This part holds a nut behind the edge of a rack rail and finds the rail's hole. Measured along the screw axis from the back of the nut's head, the rail's back face is at 3.0 mm; the rail is 1.75 to 2.0 mm thick, with a 7.14 mm hole on the axis and its edge 7.5 mm away. The nut has an 8.8 mm square head and, behind it, a 6.3 mm square shank 2.0 mm long, whose corners a 1.2 mm punch must reach from behind at 25 degrees. A 4.8 mm screw passes through, and neighbours sit 12.7 mm apart. The part goes on by thumb with 20 N at most, resists a 3 N nudge, comes off by hand, and holds the nut against turning and a 30 N rearward push until an equipment ear is clamped onto it. Indoor use, some damp; 2,000,000 a year.

Opening over a 2.0 mm rail calls for a long spring, so I fold 0.45 mm C45 strip into a squared G. A progressive die forms it soft, with 0.7 mm inside radii; it is then hardened, tempered, zinc plated and baked.

The inner leg has a 6.6 mm square window, which stops the shank turning. The back wall's 7.1 mm hole passes the screw's tip and the punch.

In the front leg, a tongue leans in by 4 degrees and leaves a 1.5 mm gap, so it grips even the thinnest rail. Part of the rim of its 5.6 mm hole is bent in a further 22 degrees as a lip nearly 0.6 mm high. The web lies 7.75 mm from the axis, so the lip drops in before the rail's edge stops. The leg's tip flares by 5 degrees to admit the rail. Over its stubs it is 12.5 mm wide. Holding the 30 N push is to be tested.

CAD program (FreeCAD, mm):

```python
"""Clip.

X runs forward along the screw's axis from the outside of the back wall: the back of the nut's head,
the brief's datum, is at X = BOX_DEPTH. Z runs from the outside of the web: the axis is at Z = AXIS_Z.
"""

import math

import FreeCAD as App
import Part
from FreeCAD import Vector

NUT_H = 3.0
SHANK_AF = 6.3
WINDOW = SHANK_AF + 0.3  # the square hole that keeps the nut from turning
STRIP = 0.45
BEND_R = 0.7  # annealed spring steel takes no tighter bend
WIDTH, HEIGHT = 12.3, 14.1  # with its stubs it passes a neighbour 12.7 away
BOX_DEPTH = 5.3  # back wall to the nut's seat
GAP = 1.9  # nut to front leg
DEPTH = BOX_DEPTH + NUT_H + GAP + STRIP
AXIS_Z = 8.2  # the lip drops into the hole before the rail's edge reaches the web
INNER_END = 3.2
FRONT_TIP = 5.4  # screw axis to the front leg's tip
FLARE_ROOT, FLARE_ANGLE = 1.7, 5
BACK_HOLE, FRONT_HOLE = 7.1, 5.6
STUB, STUB_FROM, STUB_TO = 0.1, 2.6, 11.8  # what is left of the strip's carrier
TONGUE_W, TONGUE_R = 7.5, 5.1
TONGUE_ROOT, TONGUE_SET = 0.7, 4  # the tongue leans in and presses the rail on the nut
SLOT_W, SLOT_R, SLOT_END = 9.5, 6.4, 1.1  # outside of the slot round the tongue
LIP_D, LIP_ROOT, LIP_ANGLE = 6.8, 1.8, 22
CORNER_R = 0.25
DIE_GAP = 0.04  # the cut round the lip
MID = STRIP / 2

X_AXIS, Z_AXIS = Vector(1, 0, 0), Vector(0, 0, 1)


def bent(plane, root, angle):
    """The plane, turned about the bend line at y = root."""
    return plane * App.Placement(Vector(), App.Rotation(X_AXIS, angle), Vector(0, root, 0))


# x of this plane runs along Y, its y along Z and its normal along X
FRONT = App.Placement(Vector(DEPTH - MID, 0, AXIS_Z), App.Rotation(Vector(1, 1, 1), 120))
FLARE = bent(FRONT, FLARE_ROOT, FLARE_ANGLE)
TONGUE = bent(FRONT, TONGUE_ROOT, TONGUE_SET)
LIP = bent(TONGUE, -LIP_ROOT, LIP_ANGLE)


def on(plane, y):
    """A point of one of these planes, as seen from the side."""
    point = plane.multVec(Vector(0, y, 0))
    return point.x, point.z


def make_strip(width, *corners):
    """A strip whose middle line is bent at the corners; drawn up one side and back down the other."""
    there = [Vector(x, -width / 2, z) for x, z in corners]
    outline = []
    for path in (there, there[::-1]):
        runs = [(b - a).normalize() for a, b in zip(path, path[1:])]
        sides = [Vector(-run.z, 0, run.x) * MID for run in runs]
        start, end = path[0] + sides[0], path[-1] + sides[-1]
        for i, corner in enumerate(path[1:-1]):
            half = runs[i].getAngle(runs[i + 1]) / 2
            setback = (BEND_R + MID) * math.tan(half)
            bend_from = corner - runs[i] * setback + sides[i]
            bend_to = corner + runs[i + 1] * setback + sides[i + 1]
            inward = (runs[i + 1] - runs[i]).normalize()
            centre = corner + inward * ((BEND_R + MID) / math.cos(half))
            bend_mid = centre - inward * (bend_from - centre).Length
            outline.append(Part.makeLine(start, bend_from))
            outline.append(Part.Arc(bend_from, bend_mid, bend_to).toShape())
            start = bend_to
        outline.append(Part.makeLine(start, end))
        outline.append(Part.makeLine(end, path[-1] - sides[-1]))
    return Part.Face(Part.Wire(outline)).extrude(Vector(0, width, 0))


def make_punch(radius, width, top):
    """A round punch about Z, flat on both sides at the width and above at y = top."""
    return Part.makeCylinder(radius, 2 * STRIP, Vector(0, 0, -STRIP)).common(
        Part.makeBox(width, HEIGHT, 2 * STRIP, Vector(-width / 2, top - HEIGHT, -STRIP))
    )


def round_corners(prism, axis):
    """The prism with its edges along the axis rounded."""
    edges = [e for e in prism.Edges if abs(e.tangentAt(e.FirstParameter).dot(axis)) > 0.999]
    return prism.makeFillet(CORNER_R, edges)


def make_tongue():
    """With the lip, the rim of the screw hole on the web's side: a ramp going on, a square catch coming off."""
    lip_top = MID - LIP_ROOT
    lip_die = Part.makeCylinder(LIP_D / 2 - DIE_GAP, DEPTH, Vector(0, 0, -DEPTH / 2))
    lip = make_strip(LIP_D, on(TONGUE, lip_top), on(TONGUE, -LIP_ROOT), on(LIP, -LIP_D)).common(
        lip_die.transformed(LIP.toMatrix())
    )
    outline = round_corners(make_punch(TONGUE_R, TONGUE_W, HEIGHT / 2), Z_AXIS)
    lip_hole = make_punch(LIP_D / 2, HEIGHT, lip_top)
    return (
        make_strip(TONGUE_W, on(FRONT, SLOT_END), on(FRONT, TONGUE_ROOT), on(TONGUE, -SLOT_R))
        .common(outline.transformed(TONGUE.toMatrix()))
        .cut(lip_hole.transformed(TONGUE.toMatrix()))
        .fuse(lip)
    )


# flare, front leg, web, back wall, bridge, inner leg
clip = make_strip(WIDTH, on(FLARE, FRONT_TIP), on(FRONT, FLARE_ROOT), (DEPTH - MID, MID), (MID, MID),
                  (MID, HEIGHT - MID), (BOX_DEPTH - MID, HEIGHT - MID), (BOX_DEPTH - MID, INNER_END))

# back wall: carrier stubs, and the hole for the screw's tip and the staking punch
clip = clip.fuse(
    Part.makeBox(STRIP, WIDTH + 2 * STUB, STUB_TO - STUB_FROM, Vector(0, -WIDTH / 2 - STUB, STUB_FROM))
)
clip = clip.cut(Part.makeCylinder(BACK_HOLE / 2, STRIP, Vector(0, 0, AXIS_Z), X_AXIS))

# inner leg: the nut's window
window = Part.makeBox(STRIP, WINDOW, WINDOW, Vector(BOX_DEPTH - STRIP, -WINDOW / 2, AXIS_Z - WINDOW / 2))
clip = clip.cut(round_corners(window, X_AXIS))

# front leg: the slot, the tongue in it, and the screw hole
slot = round_corners(make_punch(SLOT_R, SLOT_W, SLOT_END), Z_AXIS)
clip = (
    clip.cut(slot.transformed(FRONT.toMatrix()))
    .fuse(make_tongue())
    .cut(Part.makeCylinder(FRONT_HOLE / 2, 2 * GAP, Vector(DEPTH - MID - GAP, 0, AXIS_Z), X_AXIS))
)

result = clip.removeSplitter()
Part.show(result)
```
